Close the rear of an 80 mm motor over its brake, tight against splashes. From the housing's shoulder as datum, a 75 mm spigot runs 8 mm back and carries a 1.5 mm O-ring at the shoulder. The brake is 55 mm across and ends at 40 mm. In the spigot's end face are four M3 threads on a 33.5 mm radius at 45 degrees, and three screw heads, 5.5 mm across and up to 12 mm from the datum, at radius 34 and at 30, 150 and 270 degrees. Two 1.7 mm brake leads rise 26.5 mm behind the datum, 4.2 mm apart. Their seals, 3.7 mm across and 4 mm deep, sit under a 19.6 × 10.4 mm steel plate with screws 14.6 mm apart, 41.5 mm above the axis. The brake gives off 12 W. Make 3,000 yearly.

The cover carries no load, but it must seal and stand the brake's warmth. PBT-GF30 holds its size when warm and wet, and moulding forms all the detail in one shot.

The wall is 2.4 mm. At 43 mm long, the cover clears the brake's end by 0.6 mm. It has 0.5 mm of play on the spigot to allow for moulding scatter, and the O-ring centres it. The walls round the scallops are thinner, 1.6 mm, because they reach in beside the brake. At 2 mm they would leave only 0.28 mm there, and the play can take 0.25 mm of that. At 1.6 mm they leave 0.68 mm, and still 0.43 mm with the cover pushed aside. The gland is 1.15 mm deep, which squeezes the ring by 23%. The ring is 78 mm across but the cover's mouth only 77.8 mm, so a ring that waits on the spigot can be nipped. It is therefore greased and laid in the cover first. There its bore is 74.3 mm, and the spigot's end is 73.8 mm across, so the 0.6 mm chamfer leads it on.

Four columns take long M3 screws. Their seats lie 5.5 mm below the rear face in rounded scallops, so no head stands out. Each seat has its own small O-ring gland, since water could otherwise follow the screw. Pockets clear the three screw heads.

The leads leave through a boss with 3.3 mm holes, which squeeze the seals. The boss points sideways to the mould's opening, so a slide forms it and the strip before it.

The model, in CadQuery:

```python
"""Brake cover."""

import math
import cadquery as cq

CLEAR = {1.6: 1.8, 3: 3.4, 4: 4.5, 5: 5.5, 6: 6.6, 8: 9}  # clearance holes, ISO 273
GLAND_DEPTH = 1.15
GLAND_W = 2.1
SCREW_GLAND_D = 4.6
SCREW_GLAND_DEPTH = 1.3
CORNERS = [45, 135, 225, 315]
MOTOR_D = 80
COVER_AT = 116.5
SPIGOT_D = 75
SPIGOT_L = 8
TIE_R = 34
TIE_SCREWS = [30, 150, 270]
TIE_WASHER = (3.1, 5.6, 1)
SMALL_PILOT = 1.4
COVER_L, COVER_COLLAR_L, COVER_STEP, COVER_WALL, COVER_EDGE_R = 43, 10.5, 1.2, 2.4, 1.5
COVER_SCREW_R, SCALLOP_R, SCALLOP_CENTRE_R, SCALLOP_DEPTH, SCALLOP_BLEND_R, COVER_TUBE_D = 33.5, 8, 37.7, 4, 2, 8.6
SCALLOP_WALL = 1.6  # thinner than the rest, to clear the brake's side
COVER_PLAY = 0.5  # on the housing's spigot, for the moulding's scatter; the O-ring centres it
COVER_SINK_D, COVER_SINK, TIE_POCKET_D = 7.2, 1.5, 6.3  # seats for the cover's screws, and room for the tie screws' heads
COVER_SEAT = COVER_L - SCALLOP_DEPTH - COVER_SINK
LEAD_BOSS_AT, LEAD_BOSS_W, LEAD_BOSS_L, LEAD_BOSS_TOP, LEAD_LIP, LEAD_LIP_H = 143, 19.6, 14, 41.5, 1.6, 0.9
LEAD_SCREW_X = 7.3
LEAD_X = 2.1
WIRE_SEAL_HOLE = 3.3


def polar(r, angle):
    return r * math.cos(math.radians(angle)), r * math.sin(math.radians(angle))


def circle_of(r, angles):
    return [polar(r, a) for a in angles]


def lean(depth, angle):
    return depth * math.tan(math.radians(angle))


def turned(profile):
    return cq.Workplane("XZ").polyline(profile).close().revolve(360, (0, 0, 0), (0, 1, 0))


def holes(d, places, start, end):
    return cq.Workplane("XY", origin=(0, 0, start)).pushPoints(places).circle(d / 2).extrude(end - start)


def cones(d, places, start, end, draft):
    """Bosses or cored holes that are d across at start and narrow toward end."""
    height = abs(end - start)
    cone = cq.Solid.makeCone(d / 2, d / 2 - lean(height, draft), height, cq.Vector(0, 0, start), cq.Vector(0, 0, end - start))
    return cq.Workplane("XY").pushPoints(places).eachpoint(lambda loc: cone.moved(loc))


def top_plane(height, z):
    """A level plane above the axis, with x across and y toward the cover's mouth."""
    return cq.Plane(origin=(0, height, z), xDir=(1, 0, 0), normal=(0, 1, 0))


COVER_R = MOTOR_D / 2
COVER_BODY_R = COVER_R - COVER_STEP - 0.15
COVER_END_R = COVER_BODY_R - lean(COVER_L - COVER_COLLAR_L, 0.8)
COVER_OUTSIDE = [(COVER_R, 0), (COVER_R - 0.15, COVER_COLLAR_L), (COVER_BODY_R, COVER_COLLAR_L + COVER_STEP), (COVER_END_R, COVER_L)]
GLAND_R = SPIGOT_D / 2 + GLAND_DEPTH  # the O-ring is laid in here before the cover goes on
COVER_INSIDE = [(GLAND_R + 0.25, 0), (GLAND_R, 0.4), (GLAND_R, GLAND_W), ((SPIGOT_D + COVER_PLAY) / 2 + 0.07, GLAND_W), ((SPIGOT_D + COVER_PLAY) / 2, COVER_COLLAR_L - 1),
                (COVER_BODY_R - COVER_WALL, COVER_COLLAR_L + 1), (COVER_END_R - COVER_WALL, COVER_L - COVER_WALL)]
LEAD_BOSS_Z = LEAD_BOSS_AT - COVER_AT
LEAD_HOLES, LEAD_SCREWS = [(-LEAD_X, 0), (LEAD_X, 0)], [(-LEAD_SCREW_X, 0), (LEAD_SCREW_X, 0)]

scallops, screws, seat = circle_of(SCALLOP_CENTRE_R, CORNERS), circle_of(COVER_SCREW_R, CORNERS), COVER_L - SCALLOP_DEPTH

room = turned([(0, 0), *COVER_INSIDE, (0, COVER_L - COVER_WALL)]).faces(">Z").edges().fillet(1)
room = room.union(cones(TIE_POCKET_D, circle_of(TIE_R, TIE_SCREWS), SPIGOT_L, SPIGOT_L + TIE_WASHER[2] + 3.5, 1))
room = room.cut(cones(2 * (SCALLOP_R + SCALLOP_WALL), scallops, COVER_L, seat - COVER_WALL, 1.5))
tube_end_d = COVER_TUBE_D - 2 * lean(seat - SPIGOT_L, 0.7)
tube = (
    cq.Workplane("XY", origin=(COVER_SCREW_R + 3, 0, seat))
    .slot2D(6 + COVER_TUBE_D, COVER_TUBE_D)
    .workplane(offset=SPIGOT_L - seat)
    .slot2D(6 + tube_end_d, tube_end_d)
    .loft(ruled=True)
)
for angle in CORNERS:
    room = room.cut(tube.rotate((0, 0, 0), (0, 0, 1), angle))

cover = turned([(0, 0), *COVER_OUTSIDE, (0, COVER_L)])
# Scallops for the screws, blended into the side and the end
cover = cover.cut(cones(2 * SCALLOP_R, scallops, COVER_L, seat, 2))
cover = (
    cover.edges()
    .filter(lambda e: seat + 1 < e.Center().z < COVER_L - 1 and math.hypot(e.Center().x, e.Center().y) > SCALLOP_CENTRE_R)
    .fillet(SCALLOP_BLEND_R)
)
cover = cover.faces(">Z").edges().fillet(COVER_EDGE_R)
# The strip on top carries the collar's line on to the lead boss
strip = turned([(0, 0), (COVER_R, 0), (COVER_R - 0.15, COVER_COLLAR_L), (COVER_BODY_R + 0.6, LEAD_BOSS_Z), (0, LEAD_BOSS_Z)]).intersect(
    cq.Workplane("XY", origin=(0, COVER_R, COVER_COLLAR_L)).box(LEAD_BOSS_W + 0.6, 10, COVER_L, centered=(True, True, False))
)
top = top_plane(LEAD_BOSS_TOP, LEAD_BOSS_Z)
boss = (
    cq.Workplane(top_plane(LEAD_BOSS_TOP - 6, LEAD_BOSS_Z))
    .rect(LEAD_BOSS_W + 0.4, LEAD_BOSS_L + 0.4)
    .extrude(6 + LEAD_LIP_H, taper=1.5)
)
cover = (
    cover.union(strip)
    .union(boss)
    .cut(cq.Workplane(top).rect(LEAD_BOSS_W + 2, LEAD_BOSS_L - 2 * LEAD_LIP).extrude(LEAD_LIP_H))
    .cut(cq.Workplane(top).rect(8.5, LEAD_BOSS_L + 2).extrude(LEAD_LIP_H))
    .cut(room)
)
# Screw seats with their O-ring glands
cover = (
    cover.cut(holes(COVER_SINK_D, screws, COVER_SEAT, seat))
    .cut(cones(4.8, screws, SPIGOT_L, COVER_SEAT - COVER_WALL, 0.6))
    .cut(holes(CLEAR[3], screws, COVER_SEAT - COVER_WALL, COVER_SEAT))
    .cut(holes(SCREW_GLAND_D, screws, COVER_SEAT - SCREW_GLAND_DEPTH, COVER_SEAT))
    .cut(cq.Workplane(top).pushPoints(LEAD_HOLES).circle(WIRE_SEAL_HOLE / 2).extrude(-6, taper=0.6))
    .cut(cq.Workplane(top).pushPoints(LEAD_SCREWS).circle(SMALL_PILOT / 2).extrude(-4.6, taper=0.6))
)

result = cover
```
